- What it is for: a bright metallic ornament on a mascot robot's left breast. It does not move or switch anything.
- Size seen by guests: 30 to 45 mm across, and low enough not to catch sleeves.
- It sits on the chest shell, a painted plastic skin 3 mm thick. There the skin curves at roughly 180 mm radius in plan and leans back about 25 degrees.
- The shell has one 8 mm hole, square to the skin, at the ornament's centre. That axis and the skin's outer surface are the datum.
- Nothing may stand out behind the skin.
- It is touched and wiped daily, indoors, and carries no other load.
- 40 a year.

A flat-backed disc would rock on the curved skin, so the underside copies the skin's surface with a 0.15 mm glue line. Printing gives that surface without a tool. The part is ABS, printed on edge, smoothed and chrome plated.

It is 38 mm across. The rim has a 1.5 mm chamfer, and a shallow dome inside it rises to 5.6 mm above the skin at the centre.

A 7.6 mm peg drops into the 8 mm hole and centres the button while the glue sets. It ends level with the skin's inner face. Round the peg is a 16 mm well, 1.2 mm deep above the skin, which takes spare glue that would otherwise creep out at the rim and mark the paint.

Face and peg are round, so by themselves they neither show which way up the button goes nor keep it from turning. At the rim the skin falls about 0.9 mm to either side but only 0.25 mm above and below, so a button glued a quarter turn out would rock and stand up to 1.3 mm off the paint. So the peg's end has a notch 1.5 mm wide and deep at its upper edge; seen from behind the skin, it is kept at the top, within 10 degrees, while the glue sets.

CAD program (build123d, mm):

```python
"""Chest button."""

import functools
import math
from bisect import bisect
from build123d import *

SKIN = 3  # wall of the formed shells
BOND = 0.15  # glue line
HEM_Z = 27
BAND_LOW = 222
BODY = [(10, 213, 213, 179), (27, 220, 220, 192), (60, 231, 231, 212), (110, 240, 240, 231), (170, 242, 242, 241), (222, 239, 239, 239), (250, 235, 235, 235),
        (330, 210, 220, 215), (430, 172, 192, 182), (490, 140, 164, 152), (540, 106, 131, 119), (560, 91, 116, 104)]
ARCH_Y, ARCH_LEAN, ARCH_BOW = 227, 0.1, 320  # the wheel arch's face: at the hem, its slope, its radius in plan
ARCH_HALF, ARCH_HIGH, ARCH_Z, ARCH_BLEND = 108, 108, 16, (0.95, 1.44)
BUTTON_TURN, BUTTON_Z, BUTTON_D, BUTTON_HIGH = 35, 436, 38, 7  # on the left breast


def smooth(rows, at):
    """The row at that place, on curves that pass through the given rows."""
    k = min(max(bisect([r[0] for r in rows], at) - 1, 0), len(rows) - 2)

    def slope(i, c):
        a, b, d = rows[max(i - 1, 0)], rows[i], rows[min(i + 1, len(rows) - 1)]
        if a is b or b is d:
            return (d[c] - a[c]) / (d[0] - a[0])
        return ((b[c] - a[c]) / (b[0] - a[0]) * (d[0] - b[0]) + (d[c] - b[c]) / (d[0] - b[0]) * (b[0] - a[0])) / (d[0] - a[0])

    h = rows[k + 1][0] - rows[k][0]
    t = (at - rows[k][0]) / h
    return [(1 + 2 * t) * (1 - t) ** 2 * rows[k][c] + t * (1 - t) ** 2 * h * slope(k, c) + t * t * (3 - 2 * t) * rows[k + 1][c] + t * t * (t - 1) * h * slope(k + 1, c) for c in range(1, len(rows[0]))]


def cos(degrees):
    return math.cos(math.radians(degrees))


def sin(degrees):
    return math.sin(math.radians(degrees))


def egg(turn, z):
    """A point of the body's skin, so many degrees from the front; the wheel arches blend out of it."""
    front, back, wide = smooth(BODY, z)
    x, y = (front if cos(turn) > 0 else back) * cos(turn), wide * sin(turn)
    t = min(max((ARCH_BLEND[1] - math.hypot(x / ARCH_HALF, (z - ARCH_Z) / ARCH_HIGH)) / (ARCH_BLEND[1] - ARCH_BLEND[0]), 0), 1)
    proud = ARCH_Y + ARCH_LEAN * (z - HEM_Z) - x * x / (2 * ARCH_BOW) - abs(y)
    return Vector(x, y + math.copysign(t ** 3 * (10 - 15 * t + 6 * t * t), y) * proud, z)


def egg_normal(turn, z):
    return (egg(turn + 0.2, z) - egg(turn - 0.2, z)).cross(egg(turn, z + 1) - egg(turn, z - 1)).normalized()


def egg_point(turn, z, depth=0):
    """The point at height z that lies depth under the skin."""
    at = z
    for _ in range(3 if depth else 0):
        at = z + depth * egg_normal(turn, at).Z
    point = egg(turn, at) - egg_normal(turn, at) * depth if depth else egg(turn, z)
    return Vector(point.X, point.Y, z)


def egg_plane(turn, z, depth=0):
    """The plane that touches the skin there: z out of it, x level."""
    out = egg_normal(turn, z)
    return Plane(egg(turn, z) - out * depth, Vector(0, 0, 1).cross(out), out)


def ring(points):
    return Face(Wire([Edge.make_spline(points, periodic=True, parameters=list(range(len(points) + 1)))]))


@functools.cache
def egg_body(z0, z1, depth=0, first=0, last=360):
    """The body between two heights and two bearings, depth under the skin."""
    fine = z0 < BAND_LOW - 50
    levels, steps = max(round((z1 - z0) / (12 if fine else 36)), 3), max(round((last - first) / (2.5 if fine else 10)), 6)
    sections = []
    for z in (z0 + (z1 - z0) * k / levels for k in range(levels + 1)):
        points = [egg_point(first + (last - first) * k / steps, z, depth) for k in range(steps + 1)]
        chord = Edge.make_line(points[-1], points[0]) if last - first < 360 else None
        sections.append(Face(Wire([Edge.make_spline(points, parameters=list(range(steps + 1))), chord])) if chord else ring(points[:-1]))
    with BuildPart() as part:
        loft(sections)
    return part.part


def rod(d, z0, z1, places=((0, 0),), mode=Mode.ADD, plane=Plane.XY):
    """Adds or cuts round bosses between two heights."""
    add([Solid.make_cylinder(d / 2, z1 - z0, Plane(plane.from_local_coords((x, y, z0)), plane.x_dir, plane.z_dir)) for x, y in places], mode=mode)


def chamfered(outline):
    """A turned outline with its chamfers cut."""
    points = []
    for k, p in enumerate(outline):
        ends = (outline[k - 1], outline[(k + 1) % len(outline)]) if len(p) > 2 else ()
        points += [tuple(p[i] + (q[i] - p[i]) * p[2] / math.dist(p[:2], q[:2]) for i in (0, 1)) for q in ends] or [p]
    return points


def turned(outline):
    with BuildPart() as part:
        with BuildSketch(Plane.XZ):
            with BuildLine():
                Polyline(chamfered(outline), close=True)
            make_face()
        revolve(axis=Axis.Z)
    return part.part


BUTTON_PLANE = egg_plane(BUTTON_TURN, BUTTON_Z)

with BuildPart() as part:
    add(turned([(0, -4), (BUTTON_D / 2, -4), (BUTTON_D / 2, BUTTON_HIGH - 3, 1.5), (BUTTON_D / 2 - 5, BUTTON_HIGH - 3), (BUTTON_D / 2 - 5.5, BUTTON_HIGH - 2), (BUTTON_D / 4, BUTTON_HIGH - 1.6), (0, BUTTON_HIGH - 1.4)]))
    add(BUTTON_PLANE.location.inverse() * egg_body(BUTTON_Z - 40, BUTTON_Z + 40, -BOND, BUTTON_TURN - 40, BUTTON_TURN + 40), mode=Mode.SUBTRACT)
    rod(16, -SKIN, 1.2, mode=Mode.SUBTRACT)  # a well for the glue round its peg
    rod(7.6, -SKIN, 2)
    with Locations((0, 7.6 / 2, -SKIN)):  # a notch in the peg's end, 1.5 wide and deep, marks the top
        Box(1.5, 3, 3, mode=Mode.SUBTRACT)

result = part.part
```
